Two air pistons drive a vacuum lock's plate through this rod, with up to 29.8 kN of push. Measured from its lower end, which bears on a 26 x 19 mm shim ring, a coupling offers a 28 mm pilot bore up to 7 mm, an M30 x 1.5 thread from 12 to 41 mm and a 32 mm pilot up to 54 mm, and is tightened to 50 Nm by a spanner just above it. A 26.5 mm cushion sleeve and a 28 mm piston, both bored 22 mm, stand on the rod from 163.5 mm up, clamped by a second rod with a 22 mm pilot, 7 mm deep, before its M20 x 1.5 thread; at home a wiper, seal and bush for a 35 mm rod occupy 77 to 110 mm, the stroke is 53 mm toward the coupling, and 120 a year are needed.

The rod is turned from C45, then ground to 34.92 mm and hard chromed by 0.02 mm where it slides. Seals and bush take 33 mm and the stroke 53 mm, so the 92.5 mm running length, tapers included, covers their 86 mm. Tapered ends lead it into the seal lips.

The step from 35 to 22 mm carries the pistons' push. After chamfers about 436 mm² bears on the sleeve: 29,800 / 436 = 68 MPa. At the other end the shim's 247 mm² sees 121 MPa.

A thread alone would let the coupling tilt, so a pilot on each side of the M30 thread squares it, with 0.03 mm play. Above, the 22 mm seat runs 6 mm past the piston and centres the second rod in the same way.

The hexagon, 27 mm across flats, starts 2 mm above the coupling. It is cut on the 32 mm shank, which passes through the 35 mm seals without its edges touching their lips.

The model, in FreeCAD:

```python
"""Main rod."""

import FreeCAD as App
import Part
from FreeCAD import Vector

EDGE, CHAMFER = 0.5, 1
RATED_STROKE = 52.5
RATED_STEP = 11.5
OVERTRAVEL = 0.5
STROKE, FIRST_STEP = RATED_STROKE + OVERTRAVEL, RATED_STEP + OVERTRAVEL
LONG_BARREL = 93
SHORT_BARREL = 51
COVER_H, LOWER_H, UPPER_H = 25, 25, 36
SPIGOT_H = 6
PISTON_BORE = 22
MAIN_PISTON_H = LONG_BARREL - 2 * SPIGOT_H - STROKE
PISTON_H = SHORT_BARREL - 2 * SPIGOT_H - FIRST_STEP
ROD = 35
ROD_D = 34.92
FLATS_L = 13
ROD_LEAD, PILOT_PLAY, PILOT_L = 2.5, 0.03, 7  # the main piston's seat runs on into the tandem rod and centres it
SEAT_D, STUD_M, STUD_L, RUN_OUT = PISTON_BORE - PILOT_PLAY, 20, 22, 3
END_M, END_L, END_IN = 30, 42, 54
NOSE_D, NOSE_L, SHANK_D, SHANK_L, SHANK_FLATS = 28, 10, 32, 29, 27  # a pilot at each end of the thread squares the chuck
CUSHION_H = 26.5
FLANGE_T = 19
PLATE_T = 18
WALL_H = 125
LID_T = 26
LID_RECESS_H = 11
BELLOWS_L = 100
LIP_T = 0.5
LIP_NECK_H = 3
FOOT_T = 8
HUB_H = 21
CHUCK_T = 21
CHUCK_GAP = 4
POST_H = 15
Z_CHUCK = POST_H
Z_LID = Z_CHUCK + CHUCK_T + CHUCK_GAP
Z_WALL = Z_LID + LID_T
Z_PLATE = Z_WALL + WALL_H
Z_FLANGE = Z_PLATE + PLATE_T
Z_COVER = Z_FLANGE + FLANGE_T
Z_LOWER = Z_COVER + COVER_H + LONG_BARREL
Z_UPPER = Z_LOWER + LOWER_H + LONG_BARREL
Z_HEAD = Z_UPPER + UPPER_H + SHORT_BARREL
Z_FOOT = Z_LID + LID_RECESS_H - FOOT_T
FOOT_H = FOOT_T + EDGE + LIP_NECK_H + LIP_T
Z_BELLOWS = Z_FOOT + FOOT_H
Z_HUB = Z_BELLOWS + BELLOWS_L
Z_ROD = Z_HUB + HUB_H - END_IN
Z_PISTONS = (Z_LOWER - SPIGOT_H - MAIN_PISTON_H,
             Z_UPPER - SPIGOT_H - (MAIN_PISTON_H + PISTON_H) / 2,  # clear at both ends: the main piston stops the rod
             Z_HEAD - SPIGOT_H - PISTON_H)
Z_TANDEM = Z_PISTONS[0] + MAIN_PISTON_H


def shaft(d, z0, z1, low=EDGE, high=EDGE):
    """One diameter with a chamfer at each end; 0 leaves that end square."""
    return list(dict.fromkeys([(d - 2 * low, z0), (d, z0 + low), (d, z1 - high), (d - 2 * high, z1)]))


def rod_outline(z0, shoulder, seat):
    """Running length with lead-ins for the seals, piston seat and threaded stud."""
    top = shoulder + seat
    return ([(ROD_D - 2, z0), (ROD_D, z0 + ROD_LEAD), (ROD_D, shoulder - ROD_LEAD), (ROD_D - 2, shoulder)]
            + shaft(SEAT_D, shoulder, top - CHAMFER, 0, 0.7) + shaft(STUD_M, top - CHAMFER, top + STUD_L, 0, 1.2))


def run_out(d, z):
    return d - 2.3, z, RUN_OUT  # DIN 76 relief for a 1.5 pitch


MAIN_SHOULDER = Z_PISTONS[0] - CUSHION_H - Z_ROD
MAIN_ROD = (shaft(NOSE_D - PILOT_PLAY, 0, NOSE_L, EDGE, 0) + shaft(END_M, NOSE_L, END_L, CHAMFER, 0)[1:]
            + shaft(SHANK_D - PILOT_PLAY, END_L, END_L + SHANK_L, EDGE, 0)
            + rod_outline(END_L + SHANK_L, MAIN_SHOULDER, CUSHION_H + MAIN_PISTON_H + PILOT_L))
MAIN_RUN_OUTS = [run_out(END_M, END_L - RUN_OUT), run_out(STUD_M, Z_TANDEM - Z_ROD + PILOT_L - CHAMFER)]
SHANK_FLATS_Z = END_IN + 2


def revolved(points):
    section = [Vector(d / 2, 0, z) for d, z in points]
    face = Part.Face(Part.makePolygon(section + section[:1]))
    return face.revolve(Vector(0, 0, 0), Vector(0, 0, 1), 360)


def turned(outline):
    return revolved([(0, outline[0][1]), *outline, (0, outline[-1][1])])


def grooved(shape, from_d, *grooves):
    for d, z, w in grooves:
        shape = shape.cut(revolved([(from_d, z), (d, z), (d, z + w), (from_d, z + w)]))
    return shape


def spanner_flats(shape, across, z, length, count):
    box = Part.makeBox(across, across, length, Vector(across / 2, -across / 2, z))
    for i in range(count):
        shape = shape.cut(box.rotated(Vector(0, 0, 0), Vector(0, 0, 1), 90 + i * 360 / count))
    return shape


rod = turned(MAIN_ROD)
rod = grooved(rod, ROD, *MAIN_RUN_OUTS)
rod = spanner_flats(rod, SHANK_FLATS, SHANK_FLATS_Z, FLATS_L, 6)  # on the shank, which passes the seals' lips without touching

result = rod.removeSplitter()
Part.show(result)
```
